- Shelf for electrical units in a cart's cabinet. One design serves all three levels.
- Datum: x along the cart, y from its middle, z from the middle height of two rails.
- Rails: 30 mm high, outer faces at y = ±113, M4 threads facing outward at x = −60 and 104. The welded frame varies by a millimetre or two.
- Units need M4 fixings at (−80, 42), (124, 42), (−80, −64), (124, −64), (72, ±97), (−8, ±67) and (−45, ±60). Clinch nuts for 5.4 mm holes are in stock.
- Heaviest load: 3.6 kg, part of it hung underneath, with jolts from door sills.
- Units rest on x = −86 to 132.
- 600 a year.

Six hundred a year of one shape is good work for a laser and a press brake. The tray is a U of 2 mm galvanised sheet, open downward, 220 mm long, with its sides folded down over the rails.

Across the 230 mm span, 3.6 kg at the middle bends a 2 mm sheet by about 0.3 mm. At 1 mm it would be eight times that, and jolts would make it worse. The folded sides stiffen it the other way.

The sides stand 2 mm off each rail, so the tray always drops over a frame that came out wide, and shims fill the gap at the screws. Slots of 9 × 5 mm take up error along the rail. The top clears the rails by 2 mm.

All ten nut holes are cut in every tray, so any tray fits any level. The nuts are clinched in, and units can be changed from one side.

The part in build123d (millimetres):

```python
"""Tray."""

import math
from typing import NamedTuple
from build123d import *

X = Vector(1, 0, 0)


def polar(radius, angle, z=0.0):
    return Vector(radius * math.cos(math.radians(angle)), radius * math.sin(math.radians(angle)), z)


def rounded_outline(corners):
    """A face through corners (u, v) or (u, v, radius)."""
    with BuildSketch() as outline:
        with BuildLine():
            Polyline(*[c[:2] for c in corners], close=True)
        make_face()
        for c in corners:
            if len(c) > 2 and c[2] > 0:
                fillet(outline.vertices().sort_by_distance((c[0], c[1], 0))[0], c[2])
    return outline.sketch.face()


def rod(d, z0, z1, at=Location()):
    """A cylinder on the z axis of at."""
    return at * Solid.make_cylinder(d / 2, abs(z1 - z0), Plane.XY.offset(min(z0, z1)))


def cut(*shapes):
    """Takes the shapes out of the piece that is being built."""
    add(list(shapes), mode=Mode.SUBTRACT)


SAFE_SPEED, SAFE_ZONE = 750, 400
POST_Y = 90
TUBE = 30
RAIL = (30, 8)
RAIL_Y = POST_Y + TUBE / 2 + RAIL[1]
SHIM = (16, 2)  # what straddles the welded frame stands 2 mm off each rail; slotted shims, picked to suit, fill the gap at each screw
STRADDLE_Y, TRAY_SLOT = RAIL_Y + SHIM[1], (9, 5)
TRAY_X, TRAY_L, TRAY_T, TRAY_SCREWS = 22, 220, 2, (-60, 104)
TRAY_NUT_HOLE = 5.4


class Unit(NamedTuple):
    """A bought electrical unit on its tray, with an ear at each end."""
    bought: str
    tray: int
    size: tuple
    at: tuple
    turn: float
    finish: str
    grams: float
    hung: bool = False


UNITS = {
    "Drive supply": Unit("enclosed power supply with power-fail signal, 230 V to 48 V, 21 A, 1000 W, 16 ms hold-up at full load", 0, (190, 120, 50), (TRAY_X, 42), 0, "aluminium", 1500),
    "Control supply": Unit("enclosed power supply, 230 V to 24 V, 10 A, 240 W", 0, (190, 70, 32), (TRAY_X, -64), 0, "aluminium", 650),
    "Arm controller": Unit(f"six-axis robot controller with two-channel safe speed and zone monitoring (set to {SAFE_SPEED} mm/s and {SAFE_ZONE} mm to either side) and two safety outputs, "
                           "24 V 20 W, CAN FD, 48 V outlet with soft start and a T15 A fuse, brake outlet with a T1 A fuse",
                           1, (190, 120, 45), (TRAY_X, 42), 0, "dark grey paint", 1500),
    "Head generator": Unit("isolated radio-frequency generator, 24 V, 60 W, with temperature cut-out by an infrared sensor and four thermistors", 1, (190, 70, 45), (TRAY_X, -64), 0, "aluminium", 900),
    "Computer": Unit("fanless industrial computer, 24 V 45 W, with audio amplifier and 12 V outlet", 2, (180, 120, 40), (72, 0), 90, "black paint", 1400),
    "Braking shunt": Unit("braking chopper with resistor, 48 V 100 W, with thermal cut-out", 2, (120, 60, 28), (-8, 0), 90, "aluminium", 320, True)}
DIN_X = -45
DIN_SCREW_Y = 60
EAR = 7


def unit_screws(u):
    return [Vector(*u.at) + polar(side * (u.size[0] / 2 + EAR), u.turn) for side in (-1, 1)]


def din_screws():
    return [Vector(DIN_X, side * DIN_SCREW_Y) for side in (-1, 1)]


def tray_nuts():
    return sorted({(round(p.X, 3), round(p.Y, 3)) for p in sum(map(unit_screws, UNITS.values()), din_screws())})


TRAY_TOP, TRAY_DROP = RAIL[0] / 2 + 2 * TRAY_T, 12  # above and below the rail's middle


def channel(half, top, low, t):
    """A U of sheet, open downward, 2 x half wide inside, bent at a radius of one thickness."""
    return rounded_outline([(-half - t, low), (-half - t, top, 2 * t), (half + t, top, 2 * t), (half + t, low), (half, low), (half, top - t, t), (-half, top - t, t), (-half, low)])


with BuildPart() as tray:
    extrude(Plane.YZ.offset(TRAY_X - TRAY_L / 2) * channel(STRADDLE_Y, TRAY_TOP, -TRAY_DROP, TRAY_T), TRAY_L, dir=X)
    with BuildSketch(Plane.XZ), Locations(*[(x, 0) for x in TRAY_SCREWS]):
        SlotOverall(*TRAY_SLOT)
    extrude(amount=STRADDLE_Y + TRAY_T, both=True, mode=Mode.SUBTRACT)
    cut(*[rod(TRAY_NUT_HOLE, 0, TRAY_TOP, Pos(p)) for p in tray_nuts()])

result = tray.part
```
